This upright carries one end of an inspection gantry's beam and the service fittings beside it. Heights are from the floor, x is to the right of its centre line, seen from the front. It stands on a foot plate whose top is at 25 and carries a flange, 380 wide and 250 deep, whose underside is at 2,380. Its top takes 8 kN down, 2.5 kN m tipping forward and 3.3 kN along the beam. In front it holds an air unit (M6 at x ±45, height 1,240) and two hose clips (M5 at x −70 and −15, height 1,422). Behind, it holds a connector box (M8 at x −90 and 0, heights 870 and 1,330), a water valve (M6 at x 47 and 97, height 1,250), an earth lug (M6 at x −30, height 740) and cable cleats (M5 at x ±95, heights 1,700 and 2,200). It stands in water spray. Six are needed a year.

The column has to be stiff both ways and offer flat faces for fittings, so I saw it from rectangular hollow section in S235, 250 × 200 × 8, to 2,355 mm. That fills the height between foot and flange exactly.

The 250 side lies along the beam, where the larger moment acts: 3,300 N × 2,355 mm is 7.8 kN m, and over a section modulus of 480,000 mm³ that gives 16 MPa. The forward moment adds 6 MPa. Stress is low; the section is chosen for stiffness. Under 2.5 kN m the top leans 0.8 mm.

The 8 mm wall takes the threads directly, with more than six turns even for M8, so no nuts or inserts are needed inside a tube that nobody can reach. All holes are drilled square to a face, front or rear. The sides stay plain, so stiffeners can be welded there. Paint goes on after welding, with the earth lug's seat masked so that the lug meets bare steel.

The part in FreeCAD (millimetres):

```python
"""Left column. The origin lies on its centre line at mid-height, 1,202.5 above the floor; the front looks to -Y."""

import FreeCAD as App
import Part
from FreeCAD import Vector


def grid(xs, ys):
    return [(x, y) for x in xs for y in ys]


def pm(*sizes):
    """Each size to either side."""
    return [side * size for size in sizes for side in (-1, 1)]


def moved(points, x=0, y=0):
    return [(u + x, v + y) for u, v in points]


COLUMN_W, COLUMN_D, FRAME_WALL, FRAME_R = 250, 200, 8, 20
BEAM_H = 300
BEAM_Z = 2580
BEAM_UNDER = BEAM_Z - BEAM_H / 2
FOOT_T = 25
FLANGE_T = 25
COLUMN_L = BEAM_UNDER - 2 * FLANGE_T - FOOT_T
AIR_UNIT_Z = 1200
AIR_UNIT_SCREWS = grid(pm(45), [40])
CLIP_X = (-70, -15)
CLIP_Z = 1437
CLIP_SCREW = (0, -15)
BOX_AT = (-45, 1100)
BOX_SCREWS = grid(pm(45), pm(230))
INLET_AT = (72, 1250)
INLET_SCREWS = grid(pm(25), [0])
COLUMN_EARTH = (-30, 740)
CLEAT_SCREWS = grid([0], pm(95))
CLEAT_Z = (1700, 2200)
SIDES = {"+Y": Vector(0, 1, 0), "-Y": Vector(0, -1, 0)}


def tap(side, level, points, m, depth):
    """Cutters for threads through a wall as thick as the depth, 1 mm longer at either end; the points give x and z."""
    out = SIDES[side]
    return [Part.makeCylinder(m / 2, depth + 2, Vector(x, level, z) + out, out * -1) for x, z in points]


def rounded_bar(w, h, r, length):
    """Bar along z with rounded corners, centred on the origin."""
    bar = Part.makeBox(w, h, length, Vector(-w / 2, -h / 2, -length / 2))
    return bar.makeFillet(r, [e for e in bar.Edges if e.BoundBox.ZLength > length / 2])


def hollow_section(w, h, wall, r, length):
    """Rectangular hollow section, to both sides of the XY plane."""
    return rounded_bar(w, h, r, length).cut(rounded_bar(w - 2 * wall, h - 2 * wall, r - wall, length))


middle = FOOT_T + COLUMN_L / 2
piece = hollow_section(COLUMN_W, COLUMN_D, FRAME_WALL, FRAME_R, COLUMN_L)
holes = tap("-Y", -COLUMN_D / 2, moved(AIR_UNIT_SCREWS, y=AIR_UNIT_Z - middle), 6, FRAME_WALL)
holes += tap("-Y", -COLUMN_D / 2, moved(grid(CLIP_X, [CLIP_Z - middle]), *CLIP_SCREW), 5, FRAME_WALL)
holes += tap("+Y", COLUMN_D / 2, moved(BOX_SCREWS, BOX_AT[0], BOX_AT[1] - middle), 8, FRAME_WALL)
holes += tap("+Y", COLUMN_D / 2, moved(moved(INLET_SCREWS, *INLET_AT) + [COLUMN_EARTH], y=-middle), 6, FRAME_WALL)
holes += tap("+Y", COLUMN_D / 2, [(y, z - middle) for x, y in CLEAT_SCREWS for z in CLEAT_Z], 5, FRAME_WALL)

result = piece.cut(holes)
Part.show(result)
```
